Design the cover for a twin pulsator, which sits in the tail of a milking arm and must be kept from splashes; two per station make 400 a year. Its base is 136 × 84 mm with 12 mm corners, and from the base's centre and top face two solenoids of 31 mm diameter rise 36 mm at x −36, y ±17, while a 54 × 60 mm circuit board is centred at x 28 with its top 7.6 mm up. One M4 × 16 cap screw enters the base at x −10, y 0 and holds the cover, and a 4.8 mm lead comes in from above at x 28, y 24. The solenoids draw the pulsator's air from under the cover, each through a 4 mm bore in its top.

The cover follows the base's outline and is 52 mm high. That leaves 13.5 mm over the solenoids for their wires, and almost 6 mm beside them.

I mould it in ABS with a 2.5 mm wall, 2.2 mm round the screw, 2° of draft and a 7 mm radius round the top. Everything draws in one direction, so the tool needs no slides, which matters at 400 a year.

The M4 × 16 screw is far too short to reach from the roof. A hollow well therefore runs down between solenoids and board and stands on the base. Its 2.5 mm floor takes the screw's head and leaves 13.5 mm of screw for the base. The well's bore widens from 8.6 to 10.6 mm, which is draft for its core and room for the 7 mm head. Clamping through the well presses floor on base and does not bend the roof.

A 15 mm hole above the board lets in the lead. The gap round the lead must be sealed at assembly, or splashes get in. But with that gap sealed and no other inlet, the solenoids would get no air and the liners would no longer close to massage the teats. The rim therefore has a notch 20 mm wide and 4 mm high in the middle of the end by the solenoids. Its 80 mm² is three times the 25 mm² of their two bores, it lets water run out again, and it draws with the rest.

CAD program (CadQuery, mm):

```python
"""Pulsator lid."""

import cadquery as cq

CLEAR = {3: 3.4, 4: 4.5, 5: 5.5, 6: 6.6, 8: 9, 10: 11, 12: 14}
PULSATOR = (136, 84, 32)
PULSATOR_LID = 52
PULSE_BOARD_X = 28
LID_SCREW_X = -10
AIR_NOTCH = (20, 4)  # width, height


def hole(d, x, y):
    return cq.Workplane("XY").center(x, y).circle(d / 2).extrude(PULSATOR_LID)


def turned(*profile, at=(0, 0)):
    """A revolve about Z of (diameter, z) corners. A third number on a corner is its radius."""
    points = [(d / 2, z) for d, z, *_ in profile]
    sketch = cq.Sketch().polygon(points + points[:1])
    for d, z, *radius in profile:
        if radius:
            corner = cq.selectors.NearestToPointSelector((d / 2, z, 0))
            sketch = sketch.vertices(corner).fillet(radius[0]).reset()
    return (
        cq.Workplane("XZ", origin=(*at, 0))
        .placeSketch(sketch)
        .revolve(360, (0, 0, 0), (0, 1, 0))
    )


def tapered_block(wall):
    sketch = (
        cq.Sketch()
        .rect(PULSATOR[0] - 2 * wall, PULSATOR[1] - 2 * wall)
        .vertices()
        .fillet(12 - wall)
        .reset()
    )
    return (
        cq.Workplane("XY")
        .placeSketch(sketch)
        .extrude(PULSATOR_LID - wall, taper=2)
        .faces(">Z")
        .edges()
        .fillet(7 - wall)
    )


def moulded_lid():
    ceiling, well = PULSATOR_LID - 2.5, (LID_SCREW_X, 0)
    return (
        tapered_block(0)
        .cut(tapered_block(2.5))
        .union(turned((0, 0), (13, 0), (15, ceiling, 1), (19, ceiling), (19, PULSATOR_LID), (0, PULSATOR_LID), at=well))
        .cut(turned((0, 2.5), (8.6, 2.5, 0.7), (10.6, PULSATOR_LID), (0, PULSATOR_LID), at=well))
    )


def make_pulsator_lid():
    # lets in the solenoids' air, and water out
    notch = cq.Workplane("XY", origin=(-PULSATOR[0] / 2, 0, 0)).box(10, AIR_NOTCH[0], 2 * AIR_NOTCH[1])
    return (
        moulded_lid()
        .cut(hole(CLEAR[4], LID_SCREW_X, 0))
        .cut(hole(15, PULSE_BOARD_X, 24))
        .cut(notch)
    )


result = make_pulsator_lid()
```
